On the floor under a robot's track, between two cross tubes 40 mm high and 985 mm apart, their corners rounded by 8 mm, lies the lower run of an energy chain 160 mm wide, and it needs a guide that also holds the chain's fixed end. Measured from the chain's middle line and the rear tube's face, two end brackets take M6 fastenings at ±96 mm, 230 mm forward, and reach out to 106 mm; a cable clamp takes two more at ±38 mm, 120 mm forward. Chain and lines weigh under 10 kg a metre, the underside lies flat on the concrete, and every millimetre under the chain takes half a millimetre off its bending radius. Yearly need: 100.

Height is what counts, so the floor of the guide is a single sheet of S235, 3 mm thick, bent up at both sides. The concrete carries the weight, and a thicker sheet would only raise the chain.

The inside is 227 mm wide, which leaves 7.5 mm beside each end bracket. The sides stand 40 mm high, level with the cross tubes. The 985 mm length fills the gap, so that both ends can be welded to the tubes along the sides, which meet the flat faces from 8 to 32 mm up. The floor is left unwelded: under the tubes' rounded corners its ends stand at least 2 mm off.

Nothing can be screwed from below once the trough lies on the floor. Its four 6 mm holes therefore take self-clinching M6 studs whose heads end flush underneath, and brackets and clamp are held by nuts from above. Laser cutting and two bends need no tooling. The upper and end edges are broken by 0.4 mm.

The part in CadQuery (millimetres):

```python
"""Chain trough. The chain's middle line is at x = -230 and the rear tube's face at y = -415; forward is -Y, and the underside is at z = 0."""

import cadquery as cq

EDGE_BREAK = 0.4
SLEEPER = (100, 40, 4)
SLEEPERS = (-1450, -365, 720)
SUPPLY_X = -230
SUPPLY_SADDLES = [(SUPPLY_X, 10), (SUPPLY_X, -535)]
START = SLEEPERS[0] + SLEEPER[0] / 2
END = SLEEPERS[1] - SLEEPER[0] / 2
HALF_WIDTH = 115  # to the middle of the sheet
HEIGHT = 40
T = 3
SUPPLY_SCREWS = [[(x - 38, y), (x + 38, y)] for x, y in SUPPLY_SADDLES]
CHAIN_ENDS = (-30, -625)
CHAIN_SCREWS = [[(SUPPLY_X - 96, y - 20), (SUPPLY_X + 96, y - 20)] for y in CHAIN_ENDS]
TROUGH_STUDS = SUPPLY_SCREWS[1] + CHAIN_SCREWS[1]  # self-clinching M6, flush underneath

bend_radius = T
outer = HALF_WIDTH + T / 2
inner = HALF_WIDTH - T / 2

# A bent section of one thickness, extruded along its bends.
trough = (
    cq.Workplane("XZ", origin=(SUPPLY_X, END, 0))
    .polyline([
        (-outer, HEIGHT), (-outer, 0), (outer, 0), (outer, HEIGHT),
        (inner, HEIGHT), (inner, T), (-inner, T), (-inner, HEIGHT),
    ])
    .close()
    .extrude(END - START)
)
trough = trough.edges("|Y").edges(">>Z[1]").fillet(bend_radius)
trough = trough.edges("|Y").edges("<Z").fillet(bend_radius + T)

# The square edges round both ends and the tops of the sides
trough = trough.edges("<Y or >Y or >Z").chamfer(EDGE_BREAK)

studs = cq.Workplane("XY").pushPoints(TROUGH_STUDS).circle(6 / 2).extrude(T)

result = trough.cut(studs)
```
